A trimmer's motor turns at up to 19,000 rpm and needs a gear on its plain 5 mm shaft, which has no flat or keyway. With the motor's mounting face as datum, the shaft ends 13 mm out, and a bearing boss round it stands 3.5 mm proud. The gear drives a steel wheel of 42 teeth, module 0.8, 20 degree pressure angle and profile shift -0.3. The wheel's axis is 22 mm from the shaft and its teeth lie between 6.6 and 11.6 mm from the face. When the blades jam, the shaft gives about 0.77 Nm until the current is cut. The gear runs in grease. Production is 100,000 a year.

The centre distance settles the tooth count: 2 x 22 / 0.8 = 55 teeth in all, so 13 here. That few teeth would be undercut at the root, so the profile is shifted outward by 0.3, which matches the wheel's -0.3. The shift also leaves 1.95 mm of steel between bore and tooth root.

I have it sintered, since 100,000 small gears with straight teeth suit pressing, then hardened, with the bore ground. The bore is 4.98 mm, a 0.02 mm press on the shaft, so the plain shaft needs no key. At a stall the teeth carry 0.77 / 0.0052, about 150 N.

It is 7 mm wide. Set flush with the shaft's end, it overlaps the wheel on both sides and stays 2.5 mm clear of the motor's boss.

CAD program (FreeCAD, mm):

```python
"""Pinion."""

from math import acos, cos, hypot, pi, radians, sin, tan
import FreeCAD as App
import Part
from FreeCAD import Vector

PINION = (0.8, 13, 0.3)
BACKLASH, PRESSURE_ANGLE = 0.16, radians(20)
PINION_W = 7
PRESS = 0.02
SHAFT_D = 5


def polar(radius, angle):
    return Vector(radius * cos(angle), radius * sin(angle), 0)


def gear(module, teeth, shift, width):
    """An involute spur gear, with a tooth on +x."""
    pitch = module * teeth / 2
    base, tip, root = pitch * cos(PRESSURE_ANGLE), pitch + module * (1 + shift), pitch - module * (1.25 - shift)
    involute = lambda r: tan(acos(base / r)) - acos(base / r)
    half = (module * (pi / 2 + 2 * shift * tan(PRESSURE_ANGLE)) - BACKLASH / 2) / (2 * pitch) + involute(pitch)
    start = base + 0.001
    # half the tooth's angle at each radius; the flank is radial below start
    flank = [(r, half - involute(max(r, start))) for r in (root, start, (start + tip) / 2, tip)]
    foot = flank[0][1]
    edges = []
    for i in range(teeth):
        turn = 2 * pi * i / teeth
        right = [polar(r, turn - a) for r, a in flank]
        left = [polar(r, turn + a) for r, a in flank]
        gap = polar(root, turn + pi / teeth)
        following = polar(root, turn + 2 * pi / teeth - foot)
        edges += [
            Part.LineSegment(right[0], right[1]).toShape(),
            Part.Arc(right[1], right[2], right[3]).toShape(),
            Part.LineSegment(right[3], left[3]).toShape(),
            Part.Arc(left[3], left[2], left[1]).toShape(),
            Part.LineSegment(left[1], left[0]).toShape(),
            Part.Arc(left[0], gap, following).toShape(),
        ]
    body = Part.Face(Part.Wire(edges)).extrude(Vector(0, 0, width))
    corners = [
        e
        for e in body.Edges
        if e.BoundBox.ZLength > width / 2 and hypot(e.CenterOfMass.x, e.CenterOfMass.y) < root + 0.001
    ]
    return body.makeFillet(0.25 * module, corners)


stock = 0

bore = Part.makeCylinder((SHAFT_D - PRESS - stock) / 2, PINION_W + 2, Vector(0, 0, -1))
result = gear(*PINION, PINION_W).cut(bore)
Part.show(result)
```
